- **Purpose:** clamp a sliding cell stop to a sloping tray. The operator loosens a wing screw from above in thick gloves and can't hold anything underneath.
- **Datum:** the tray's underside, z upward.
- **Tray:** aluminium with a facing, its top at z 8. A slot 6.5 wide runs along it.
- **Stop:** lies on the tray, with a 4.5 screw hole. In its underside, round the hole, is a pocket 12.2 along the slot, 6.5 wide and 2 deep.
- **Wing screw:** M4, reaching down to z -3. Gloved fingers tighten it to perhaps 0.3 N·m (estimate).
- **Room below:** 12 mm along z to the chamber's floor at the tightest place. A bracket's side is 13 from the slot's centre line.
- **Surroundings:** drops of battery electrolyte; vacuum.
- **Number:** 400 a year, two per machine.

Nobody can hold this nut, so the tray's slot must. A tongue 6.3 wide and 12 long stands in the 6.5 slot, slides freely along it and can't turn.

- **Tongue height 9.5:** it passes the 8 of tray and facing and enters the stop's pocket by 1.5. There it has 0.1 of play along the slot, against 0.25 round the screw, so a push on the stop meets the tongue before the screw. The pocket is 2 deep, so the tongue never holds the stop off the tray.
- **Plate 12 x 14 x 4:** it bears 2.75 wide on each side of the slot, 77 mm² in all. A torque of 0.3 N·m gives about 0.3 / (0.15 x 0.004) = 500 N, or 6.5 MPa on the aluminium.
- **Thread:** M4 right through plate and tongue. The screw ends 1 short of the underside.

Stainless 303 withstands the drops better than plain steel and mills easily. The nut is tumbled and passivated.

CAD program (CadQuery, mm):

```python
"""Cell stop nut. Its tongue runs in the tray's slot and keeps it from turning."""

import cadquery as cq

SLOT_W = 6.5
STOP_NUT = 12
STOP_NUT_L = 14
STOP_NUT_T = 4
TONGUE_H = 9.5
TONGUE_PLAY = 0.2

tongue = (
    cq.Workplane("XY")
    .slot2D(STOP_NUT, SLOT_W - TONGUE_PLAY, 90)
    .extrude(TONGUE_H)
)

nut = (
    cq.Workplane("XY")
    .rect(STOP_NUT, STOP_NUT_L)
    .extrude(-STOP_NUT_T)
    .union(tongue)
    .faces(">Z")
    .workplane(origin=(0, 0, 0))
    .hole(2 * 2)  # tapped M4
)

result = nut
```
